Datum: underside of the torso's base plate, z = 0; x from the middle, y negative forward.

- Covers the lower front and flanks of a robot's trunk and holds a service hatch.
- Frame: side plates with outer faces at x = ±94. M3 threads at y = -39, z = 30 and 80, on both sides, reached from outside.
- Below: a hip skirt ends at z = -2.5, 270 mm wide and 101 mm forward. The trunk turns over it.
- Above: a U-shaped chest shell, its lowest edge at z = 91, its side edges at z = 255. The U widens from x = ±114 at the bottom to ±122 at the top; its corners have radii of 100 and 10 mm. A rear shell meets the flanks at y = 0.
- Hatch door: 122 × 33 mm, centred at z = 61.5, its back at y = -94, held by 6 × 3 mm magnets at x = ±50.
- Socket panel behind it: 76 × 20 mm, with a flange bonded on at y = -89.5.
- Brake resistors reach x = ±109.
- Handling loads only. 50 a year.

A formed sheet could follow this surface, but not grow the hatch frame, magnet pockets and screw posts. At 50 a year a mould wouldn't pay either. Sintered PA12 makes all of it in one piece, which is then smoothed and painted.

The wall is 2.5 mm. Six posts of 12 mm run inward to the side plates. An M3 head sits 3 mm above the plate, at the bottom of a 7 mm well, so it can be reached from outside and doesn't show.

The hatch lies in a pocket with 1.5 mm of gap all round. Its floor is 4.5 mm thick, from y = -94 to -89.5, so the door's back and the socket flange each get their seat. The magnet pockets go 3 mm into it. A window of 76.6 × 20.6 mm lets the sockets through.

The upper edge follows the chest at a 1.6 mm gap. Up the flanks, the front edge is trimmed further back where the slanting wall would otherwise run out to a feather edge.

The flanks end 173 mm above the second screws. Held by the lower two alone, the 2.5 mm wall would bend in by over 10 mm under a push of 10 N at the top. So each flank has a third post and screw at y = -39, z = 205, which reaches in behind the chest shell. That leaves 48 mm free, which the same push bends by some 3 mm. The side plates' designer is asked for an M3 thread there, on both sides. The frame's front sheet reaches x = ±97 at that height, so the flanks are sprung 3 mm outward to pass it.

The part in CadQuery (millimetres):

```python
"""Belly shell. Heights count from the hip axes: z = 175 here is the brief's z = 0."""

import math
import cadquery as cq

CLEAR = {2: 2.4, 2.5: 2.9, 3: 3.4, 4: 4.5, 5: 5.5, 6: 6.6, 8: 9}  # ISO 273, medium
FRAME_IN = 86
PLATE = 8
FRAME_OUT = FRAME_IN + PLATE
SHELL_SCREW_Y = 39
SHELL_SCREWS = [(-SHELL_SCREW_Y, z) for z in (205, 255, 380, 460, 515)] + [(SHELL_SCREW_Y, z) for z in (205, 380, 460, 515)]
CHEST_SEAM_LOW, SHELL_SEAM = 266, 430
BELLY_LAND = [(-83, 300), (-50.5, 352, 60), (-47.5, 425, 5), (-28, 429)]  # (y, z): the belly's flanks end square here, before their wall runs out to a feather edge
HATCH_Z, HATCH, HATCH_SEAT, HATCH_MAGNETS = 236.5, (122, 33), 94, 50
BODY_WALL = 2.5
SEAM = 0.8
DRAFT, TRIM = 3, 5  # formed shells: their draft, and how far above the plug's base they are trimmed
TORSO_LOW = 175
TORSO_ROWS = [(TORSO_LOW - TRIM, -133, 133, -100, 98, 3, -3), (270, -131, 131, -102, 100, 3, -3), (376, -131, 131, -105, 102, 3, -3), (440, -133, 133, -108, 105, 3, -3),
              (485, -138, 138, -110, 107, 3, -3), (530, -157, 157, -109, 107, 2.8, -3), (560, -180, 180, -107, 105, 2.6, -3), (586, -201, 201, -104, 102, 2.5, -3),
              (618, -195, 195, -97, 95, 2.5, -3), (648, -170, 170, -84, 82, 2.5, -3), (666, -124, 124, -66, 64, 2.5, -3), (679, -70, 70, -38, 36, 2.3, -3)]
WELL = 7
UPRIGHT = cq.Plane(origin=(0, 0, 0), xDir=(0, 0, 1), normal=(0, 1, 0))  # rows rise: z, x, y
SIDE, FRONT = "YZ", "XZ"  # sketches in (y, z) with heights along +X; in (x, z) with heights along -Y
FAR = 250


def slab(corners, low, high, plane):
    """Extrudes an outline through corners (u, v) from low to high above the plane; a third number rounds the corner."""
    points = [cq.Vector(c[0], c[1], 0) for c in corners]
    sketch = cq.Workplane(plane).workplane(offset=low)
    for k, corner in enumerate(corners):
        p, size = points[k], corner[2] if len(corner) > 2 else 0
        a, b = (points[k - 1] - p).normalized(), (points[(k + 1) % len(points)] - p).normalized()
        half = a.getAngle(b) / 2
        back = size / math.tan(half)
        start, end = p + a * back, p + b * back
        sketch = sketch.lineTo(start.x, start.y) if k else sketch.moveTo(start.x, start.y)
        if size:
            middle = p + (a + b).normalized() * (size * (1 / math.sin(half) - 1))
            sketch = sketch.threePointArc((middle.x, middle.y), (end.x, end.y))
    return sketch.close().extrude(high - low)


def posts(places, diameter, low, high):
    """Round bosses at places (y, z) on both flanks, from low to high."""
    return (
        cq.Workplane(SIDE)
        .workplane(offset=low)
        .pushPoints(places)
        .circle(diameter / 2)
        .extrude(high - low)
        .mirror("YZ", union=True)
    )


def both(corners):
    """Completes an outline that is symmetric about u = 0."""
    return corners + [(-c[0], *c[1:]) for c in corners[::-1] if c[0]]


def arch(row, side, slope=0):
    """Points and end tangents of the outline above (+1) or below (-1) mid, where it is widest. n: 2 an ellipse, 3 full, 6 nearly square. It leans in by slope, the draft."""
    x, y0, y1, z0, z1, n, mid = row
    y, half, high = (y0 + y1) / 2, (y1 - y0) / 2, (z1 if side > 0 else z0) - mid
    lean = min(slope * abs(high), 0.6 * half)
    turns = [k * math.pi / 400 for k in range(401)]
    rise = [abs(math.sin(t)) ** (2 / n) if 0 < k < 400 else 0 for k, t in enumerate(turns)]
    fine = [cq.Vector(x, y + (half - lean * r) * math.copysign(abs(math.cos(t)) ** (2 / n), math.cos(t)), mid + high * r) for t, r in zip(turns, rise)]
    run = [0]
    for a, b in zip(fine, fine[1:]):
        run.append(run[-1] + (b - a).Length)
    points = [fine[0]]
    for k in range(1, 12):
        s = run[-1] * k / 12
        i = sum(r <= s for r in run) - 1
        points.append(fine[i] + (fine[i + 1] - fine[i]) * ((s - run[i]) / (run[i + 1] - run[i])))
    points.append(fine[-1])
    return points, [cq.Vector(0, -lean, way * high).normalized() * (run[-1] / 12) for way in (1, -1)]


def cross_section(points, ways):
    """An arch that a straight line closes."""
    curve = cq.Edge.makeSpline(points, tangents=ways, parameters=list(range(13)), scale=False)
    return cq.Wire.assembleEdges([curve, cq.Edge.makeLine(curve.endPoint(), curve.startPoint())])


def even(rows):
    """Rows at even steps, on curves that pass through the given ones and never overshoot them: a loft through uneven sections bulges."""
    steps = [math.hypot(b[0] - a[0], max(abs(v - u) for u, v in zip(a[1:5], b[1:5]))) for a, b in zip(rows, rows[1:])]
    rates = [[(v - u) / h for u, v in zip(a, b)] for a, b, h in zip(rows, rows[1:], steps)]
    slopes = [rates[0], *([2 * p * q / (p + q) if p * q > 0 else 0 for p, q in zip(a, b)] for a, b in zip(rates, rates[1:])), rates[-1]]
    out, count = [], min(max(round(sum(steps) / 17), 20), 40)
    for i in range(count):
        s, k = i * sum(steps) / (count - 1), 0
        while k < len(steps) - 1 and s > steps[k]:
            s, k = s - steps[k], k + 1
        t, h = s / steps[k], steps[k]
        out.append([(1 + 2 * t) * (1 - t) ** 2 * a + t * (1 - t) ** 2 * h * p + t * t * (3 - 2 * t) * b + t * t * (t - 1) * h * q for a, b, p, q in zip(rows[k], rows[k + 1], slopes[k], slopes[k + 1])])
    return out


def neighbours(items):
    return list(zip(items[:1] + items[:-1], items[1:] + items[-1:]))


def plug(rows, side, wall=0.0):
    """The front (-1) or rear (+1) half of an upright body, with draft; it reaches past the seam, where it is trimmed. With wall: what an even sheet of that thickness covers."""
    rows, sections = even([(*r[:6], -side * TRIM) for r in rows]), []
    steep = [min(math.hypot(1, max(abs(b[1] - a[1]), abs(b[2] - a[2])) / (b[0] - a[0])), 4) for a, b in neighbours(rows)]
    arches = [arch(r, side, math.tan(math.radians(DRAFT)) * s) for r, s in zip(rows, steep)]
    for (points, ways), (before, after) in zip(arches, neighbours([points for points, _ in arches])):
        around = [ways[0], *(b - a for a, b in neighbours(points)[1:-1]), ways[1]]
        inside = [p + (b - a).cross(t).normalized() * (side * wall) for p, a, b, t in zip(points, before, after, around)]
        for k in (0, -1):
            inside[k] = cq.Vector(inside[k].x, inside[k].y, points[k].z - side * bool(wall))
        if points is before or points is after:  # the ends stay flat
            inside = [cq.Vector(inside[6].x, p.y, p.z) for p in inside]
        sections.append(cross_section(inside, ways).moved(cq.Location(UPRIGHT)))
    base, *others = sorted(cq.Solid.makeLoft(sections).Faces(), key=lambda face: side * face.Center().y)
    shell = cq.Shell.makeShell([cq.Face.makeFromWires(base.outerWire()), *others])
    return cq.Workplane(obj=cq.Solid.makeSolid(shell))


def torso_plug(side, wall=0):
    return plug(TORSO_ROWS, side, wall)


def shell_screws(side, low, high):
    return [(y, z) for y, z in SHELL_SCREWS if y * side > 0 and low < z < high]


def hatch_block(play, low):
    """The hatch's outline with play all round, from low outwards."""
    return (
        cq.Workplane(FRONT, origin=(0, -low, HATCH_Z))
        .rect(HATCH[0] + 2 * play, HATCH[1] + 2 * play)
        .extrude(FAR - low)
        .edges("|Y")
        .fillet(3 + play)
    )


def bib_edge(play=0):
    """The left half of the U-shaped seam across the chest."""
    return [(114 + play, CHEST_SEAM_LOW - play, 100 + play), (122 + play, SHELL_SEAM - play, 10 - play), (FAR, SHELL_SEAM - play)]


places = shell_screws(-1, 0, SHELL_SEAM)
room = (
    torso_plug(-1, BODY_WALL)
    .cut(posts(places, 12, FRAME_OUT, FAR))
    .cut(hatch_block(4, HATCH_SEAT - 4.5))
)

# all that lies outside the chest's seam, and room for the upper posts, which reach in behind the chest
kept = slab(both([*bib_edge(2 * SEAM), (FAR, TORSO_LOW)]), SEAM / 2, FAR, FRONT).union(
    posts(shell_screws(-1, CHEST_SEAM_LOW, SHELL_SEAM), 13, FRAME_IN, 2 * FRAME_OUT)
)

part = (
    torso_plug(-1)
    .cut(room)
    .intersect(kept)
    .cut(slab([*BELLY_LAND, (-FAR, SHELL_SEAM), (-FAR, BELLY_LAND[0][1])], -FAR, FAR, SIDE))
    .cut(posts(places, CLEAR[3], FRAME_OUT, FRAME_OUT + 3))
    .cut(posts(places, WELL, FRAME_OUT + 3, FAR))
    .cut(hatch_block(1.5, HATCH_SEAT))
    .cut(cq.Workplane(FRONT, origin=(0, -(HATCH_SEAT - 10), HATCH_Z)).rect(2 * 38.3, 2 * 10.3).extrude(10))
    .cut(
        cq.Workplane(FRONT, origin=(0, -(HATCH_SEAT - 3), HATCH_Z))
        .pushPoints([(HATCH_MAGNETS, 0), (-HATCH_MAGNETS, 0)])
        .circle(6.2 / 2)
        .extrude(3)
    )
)

result = part
```
